Two steel rods cross the thigh link of an orthosis, close to it, and artificial muscles pull on their ends. We need the piece that fixes the rods to the link, four times a year.

Take the link's outer face and the dowel hole in it, 8 mm across, as datum. The link is a 38 mm square tube.

- M6 threads lie at ±29 mm along the link.
- The rods, 14 mm across, lie crosswise at ±17 mm, with their middles 11 mm above the face. Each has an M5 cross thread in its middle, square to the face.
- Swollen muscles pass over the piece, from 23 mm above the face.

One muscle acts at each side, up to 102 mm off the link's middle and 44 mm above its face, and pulls along the link with 1,770 N. Either may pull alone, or both together.

One muscle alone twists the block on the link with 1,770 N × 0.102 m = 180 N m. Two screws in a row would resist that badly. So the block straddles the 38 mm tube with lips 4 mm deep and 72 mm long, at 0.2 mm of play, and the tube's sides take the twist.

Both muscles together push it along the link with 3,540 N. The 8 mm dowel carries that in shear: 3,540 / 50 mm² = 70 MPa. The screws only hold the block down. That is work too, for the muscles pull 44 mm above the face and tip the block with 3,540 N × 0.044 m = 156 N m. It tips over its end, 65 mm from the far screw, which holds it with 2.4 kN: 120 MPa in an M6.

It is milled from 6061-T6 bar, 50 mm wide. The height above the face is 21 mm: 3 mm of metal over the rods, and 2 mm free under the muscles. The rods lie in 14.05 mm bores, and a 5.1 mm hole through the block lets a screw lock each. A head on that screw has no room: even an M5 button head, 2.75 mm high, would stand 0.75 mm into the muscles' space. So it must be an M5 set screw, 20 mm long, with threadlocker, turned down only until it touches the tube: tightened further, it would push the block off the link, against the M6 screws. It pins the rod in the block and ends 1 mm under the block's top. The M6 heads sit in counterbores 11 mm across and 2 deep. They must be button heads, 3.3 mm high, which end 0.7 mm under the muscles. The upright edges are rounded to 3 mm.

CAD program (FreeCAD, mm):

```python
"""Rod block."""

import FreeCAD as App
import Part
from FreeCAD import Vector

X = Vector(1, 0, 0)
Z = Vector(0, 0, 1)
CLEAR = {3: 3.4, 4: 4.5, 5: 5.5, 6: 6.6, 8: 9, 10: 11, 12: 13.5}  # ISO 273, medium
SLEEVE = 38
SADDLE_W, SADDLE_L, SADDLE_T, SADDLE_LIP, SADDLE_GRIP, SADDLE_SCREW_Z = 50, 72, 21, 4, 19, 29
DOWEL_D = 8
ROD_D = 14
ROD_Z = 17
LOCK_HOLE = 5.1
ROD_X = 30


def holes(shape, mouths, way, d, depth):
    return shape.cut([Part.makeCylinder(d / 2, depth, Vector(*mouth), way) for mouth in mouths])


def saddle(t, screws):
    """A block on z = 0 whose lips straddle a sleeve, so that its screws carry no twist."""
    body = Part.makeBox(SADDLE_W, SADDLE_L, t + SADDLE_LIP, Vector(-SADDLE_W / 2, -SADDLE_L / 2, -SADDLE_LIP))
    gap = SLEEVE + 0.2
    body = body.cut(Part.makeBox(gap, SADDLE_L, SADDLE_LIP, Vector(-gap / 2, -SADDLE_L / 2, -SADDLE_LIP)))
    body = holes(body, [(0, k * SADDLE_SCREW_Z, t) for k in screws], -Z, CLEAR[6], t)
    return holes(body, [(0, sum(screws) * SADDLE_SCREW_Z / 2, t)], -Z, DOWEL_D, t)


block = saddle(SADDLE_T, (-1, 1))
corners = [e for e in block.Edges if len(e.Vertexes) == 2 and
           abs(e.Vertexes[0].Z - e.Vertexes[1].Z) > SADDLE_T + SADDLE_LIP - 0.01]
block = block.makeFillet(3, corners)
block = holes(block, [(0, s * SADDLE_SCREW_Z, SADDLE_T) for s in (-1, 1)], -Z, 11, SADDLE_T - SADDLE_GRIP)
block = holes(block, [(SADDLE_W / 2, s * ROD_Z, ROD_X - SLEEVE / 2) for s in (-1, 1)], -X, ROD_D + 0.05, SADDLE_W)
block = holes(block, [(0, s * ROD_Z, SADDLE_T) for s in (-1, 1)], -Z, LOCK_HOLE, SADDLE_T)

result = block
Part.show(result)
```
